A thruster under an underwater drone's hull drives water up or down through this tube, which crosses the dry space inside; its bore is wet at 10 bar and its outside dry. Measured down from z = 0 at a flat seat in the polycarbonate dome's crown, 62.4 mm across with a 55.2 mm hole, the tube ends in a metal hub of 55.2 mm bore that reaches from z = -100 to -111 mm, its top 2 mm widened as a lead-in, and below the hub the water way opens in a bell. Dome and hub close by 2 mm at depth, the thruster gives up to 18 N, and the yearly need is 150.

The dome sinks towards the hub at depth, so only one end may be fixed. The lip is bonded to the crown, and the foot slides in the hub on an O-ring.

Outside, 55 mm fits both holes. A 3.5 mm wall leaves a 48 mm bore for the water. Hoop stress is highest at the O-ring's groove, where 2 mm of wall remains: 1 × 24 / 2 = 12 MPa, low for polycarbonate. The same plastic as the dome also makes the bond simple.

The lip is a half round of 3.5 mm radius, which eases the flow in. Water presses on more area at the lip than at the foot, so it pushes the bond shut.

The groove's floor is 52 mm across and squeezes a 2 mm cord by 20 %. It starts 4.5 mm above the end, so it stays in the hub's plain bore through the 2 mm of travel. The foot flares inside towards the bell. It is turned from tube.

The part in CadQuery (millimetres):

```python
"""Tunnel. Its lip is bonded on the crown at z = 0. Its foot slides in the base's hub, as crown and base close by 2 mm at depth."""

import cadquery as cq

RIM_T = 6
THROAT_DROP = 9
TUNNEL_BORE = 48
TUNNEL_D = 55
TUNNEL_LIP_R = 3.5
TUNNEL_SEAT = 96
TUNNEL_L, TUNNEL_FLARE = TUNNEL_SEAT + RIM_T + THROAT_DROP, (2, 3)
TUNNEL_GROOVE, TUNNEL_GROOVE_UP = (52, 2.7), 4.5    # groove for a 51 x 2 O-ring, squeezed 20 %

bore, outside, groove_z = TUNNEL_BORE / 2, TUNNEL_D / 2, TUNNEL_GROOVE_UP - TUNNEL_L

groove = (
    cq.Workplane("XY", origin=(0, 0, groove_z))
    .circle(TUNNEL_D)
    .circle(TUNNEL_GROOVE[0] / 2)
    .extrude(TUNNEL_GROOVE[1])
)

tunnel = (
    cq.Workplane("XZ")
    .moveTo(bore, 0)
    .threePointArc((bore + TUNNEL_LIP_R, TUNNEL_LIP_R), (bore + 2 * TUNNEL_LIP_R, 0))
    .lineTo(outside, 0)
    .lineTo(outside, 1.5 - TUNNEL_L)
    .lineTo(outside - 0.6, -TUNNEL_L)
    .lineTo(bore + TUNNEL_FLARE[0], -TUNNEL_L)
    .lineTo(bore, TUNNEL_FLARE[1] - TUNNEL_L)
    .close()
    .revolve(360, (0, 0, 0), (0, 1, 0))
    .cut(groove)
)

result = tunnel
```
